- Joins a servo motor to the end of a ball screw axis, with a belt between their shafts in front.
- Datum: screw axis, y up. The axis is bolted to an upright bar whose face is at x −30 and whose top is at y 43.
- Behind, at the datum: a 37.9 mm spigot 2 mm long, 4 mm pins 5 mm long at (−25, ±30), and four M5 screws on a 42 mm square.
- Motor behind, at (−8, 113.7): 80 mm flange, 70 x 3 mm pilot, screws on a 63.6 mm square. It slides 5 mm in y to set the belt; its 7 mm thread bushes pass into the plate from the front. The 37.4 mm pulley should pass through with the motor.
- A tension bracket sits on the top edge, on two M4 screws 14 mm apart.
- Three M3 guard posts in front.
- Belt pull 380 N. Limit: x 40.
- 400 a year; keep it light.

The plate fixes the distance between two shafts but must let one of them move. I mill it from 10 mm 6061-T6, on both sides: light, and thick enough for a pilot recess behind and counterbores in front.

- A 38 mm hole takes the spigot, and two 4.02 mm holes take the pins, so the plate can't turn about the screw.
- The recess for the motor's pilot is a slot 70.2 mm wide and 3.2 mm deep. It guides the motor straight with 0.2 mm of play.
- Four slots 7.6 mm wide clear the bushes. The middle slot is 44 mm wide, so the pulley passes through.
- Up to y 59 the left edge is at x −29.7, just off the bar. Above that the plate widens to 82 mm to carry the motor, with a 6 mm radius in the corner.
- The bracket's M4 threads are 4 mm behind the front face. There they pass in front of the pilot recess, with 0.8 mm of metal between.

The part in CadQuery (millimetres):

```python
"""Drive plate. X = 0 is the motor's axis, Y = 0 the bottom edge and Z = 0 the front face.

The screw's axis, the brief's datum, is at (8, 43); SCREW_Z and MOTOR_Z are heights, along Y here.
"""

import math
import cadquery as cq

PITCH = {3: 0.5, 4: 0.7, 5: 0.8, 6: 1.0}
CLEARANCE = {3: 3.4, 4: 4.5, 5: 5.5, 6: 6.6}
COUNTERBORE = {4: (7.5, 4.5), 5: (9.5, 5.5), 6: (11, 6.5)}  # diameter, depth
DRILL_POINT = 140
REAM_STOCK, REAM_SHORT = 0.2, 0.5
LEAD_IN = 0.5
SCREW_X, SCREW_Z = 8, 43
PLATE_T = 10
BASE_Y = -30
DOWEL_X = 30
DOWEL_Y = -25
DOWEL_SLIP = 4.02
SUPPORT_FOOT = BASE_Y + 0.3  # from the screw's axis, 0.3 off the bar's face
FLANGE_SQUARE = 42
SPIGOT_D = 38
ADAPTER_PIN_DEPTH = 6
BELT_PITCH = 3
BELT_TEETH = 116
TEETH = 40
CENTRES = (BELT_TEETH - TEETH) * BELT_PITCH / 2
MOTOR_Z = SCREW_Z + math.sqrt(CENTRES**2 - SCREW_X**2)
PLATE_W, PLATE_H, PLATE_STEP, PLATE_R, PLATE_INSIDE_R = 82, 200, 102, 2, 6
PLATE_LEFT = SCREW_X + SUPPORT_FOOT  # below its step the plate clears the bar
SHAFT_HOLE = 44
ADJUST = 5  # the motor's travel in its slots
STANDOFFS = [(SCREW_X - 21, 6), (SCREW_X + 21, 6), (SCREW_X, 113)]
MOTOR_SLOT_W = 7.6
BRACKET_SCREW_X, BRACKET_SCREW_Y, BRACKET_THREAD = 7, 4, 7.2
MOTOR_PCD = 90
PILOT_D = 70
PILOT_L = 3
MOTOR_SQUARE = MOTOR_PCD / math.sqrt(2)
PILOT_SLOT_W, PILOT_SLOT_DEPTH = PILOT_D + 0.2, PILOT_L + 0.2
SIDES = (1, -1)


def turned(profile):
    """A solid of revolution about Z from (radius, z) corners."""
    return cq.Workplane("XZ").polyline(profile).close().revolve(360, (0, 0, 0), (0, 1, 0))


def point_length(d):
    return d / 2 / math.tan(math.radians(DRILL_POINT / 2))


def drill_depth(m, thread):
    return thread + 2 * PITCH[m]


def tapped(m, thread):
    """A blind thread down from z = 0, with the tap drill's hole beneath it."""
    core, depth = m - PITCH[m], drill_depth(m, thread)
    return turned([(0, 0), (m / 2, 0), (m / 2, -thread), (core / 2, -thread), (core / 2, -depth), (0, -depth - point_length(core))])


def reamed(d, depth):
    """A blind reamed hole down from z = 0, with the drill's hole beneath it."""
    core, floor = round(d) - REAM_STOCK, depth + REAM_SHORT
    return turned([(0, 0), (d / 2, 0), (d / 2, -depth), (core / 2, -depth), (core / 2, -floor), (0, -floor - point_length(core))])


def both_sides(x, y):
    return [(side * x, y) for side in SIDES]


MOTOR_HOLES = [(sx * MOTOR_SQUARE / 2, sy * MOTOR_SQUARE / 2) for sx in SIDES for sy in SIDES]
PLATE_SCREWS = [(SCREW_X + sx * FLANGE_SQUARE / 2, SCREW_Z + sy * FLANGE_SQUARE / 2) for sx in SIDES for sy in SIDES]
PLATE_PINS = [(SCREW_X + y, SCREW_Z + x) for x, y in both_sides(DOWEL_X, DOWEL_Y)]
PLATE_CORNERS = [(PLATE_LEFT, 0), (PLATE_W / 2, 0), (PLATE_W / 2, PLATE_H), (-PLATE_W / 2, PLATE_H), (-PLATE_W / 2, PLATE_STEP), (PLATE_LEFT, PLATE_STEP)]

inside = cq.selectors.NearestToPointSelector((PLATE_LEFT, PLATE_STEP, -PLATE_T / 2))
corners = cq.selectors.StringSyntaxSelector("|Z") - inside

plate = (
    cq.Workplane("XY")
    .polyline(PLATE_CORNERS)
    .close()
    .extrude(-PLATE_T)
    .edges(corners)
    .fillet(PLATE_R)
    .edges(inside)
    .fillet(PLATE_INSIDE_R)
    .faces("|Z")
    .edges()
    .chamfer(LEAD_IN)
)

motor_slots = (
    cq.Workplane("XY", origin=(0, MOTOR_Z, 0))
    .slot2D(ADJUST + SHAFT_HOLE, SHAFT_HOLE, 90)
    .pushPoints(MOTOR_HOLES)
    .slot2D(ADJUST + MOTOR_SLOT_W, MOTOR_SLOT_W, 90)
    .extrude(-PLATE_T)
)
# guides the motor's pilot
pilot_slot = (
    cq.Workplane("XY", origin=(0, MOTOR_Z, -PLATE_T))
    .slot2D(ADJUST + PILOT_SLOT_W, PILOT_SLOT_W, 90)
    .extrude(PILOT_SLOT_DEPTH)
)
spigot_bore = turned([(0, 0), (SPIGOT_D / 2, 0), (SPIGOT_D / 2, LEAD_IN - PLATE_T), (SPIGOT_D / 2 + LEAD_IN, -PLATE_T), (0, -PLATE_T)])
plate = plate.cut(motor_slots).cut(pilot_slot).cut(spigot_bore.translate((SCREW_X, SCREW_Z, 0)))

plate = (
    plate.faces(">Z")
    .workplane(origin=(0, 0, 0))
    .pushPoints(PLATE_SCREWS)
    .cboreHole(CLEARANCE[5], COUNTERBORE[5][0], COUNTERBORE[5][1])
    .faces(">Z")
    .workplane(origin=(0, 0, 0))
    .pushPoints(STANDOFFS)
    .hole(3)
)

pin_hole = reamed(DOWEL_SLIP, ADAPTER_PIN_DEPTH).rotate((0, 0, 0), (1, 0, 0), 180)
for x, y in PLATE_PINS:
    plate = plate.cut(pin_hole.translate((x, y, -PLATE_T)))

bracket_hole = tapped(4, BRACKET_THREAD).rotate((0, 0, 0), (1, 0, 0), -90)
for x, y in both_sides(BRACKET_SCREW_X, BRACKET_SCREW_Y):
    plate = plate.cut(bracket_hole.translate((x, PLATE_H, -y)))

result = plate
```
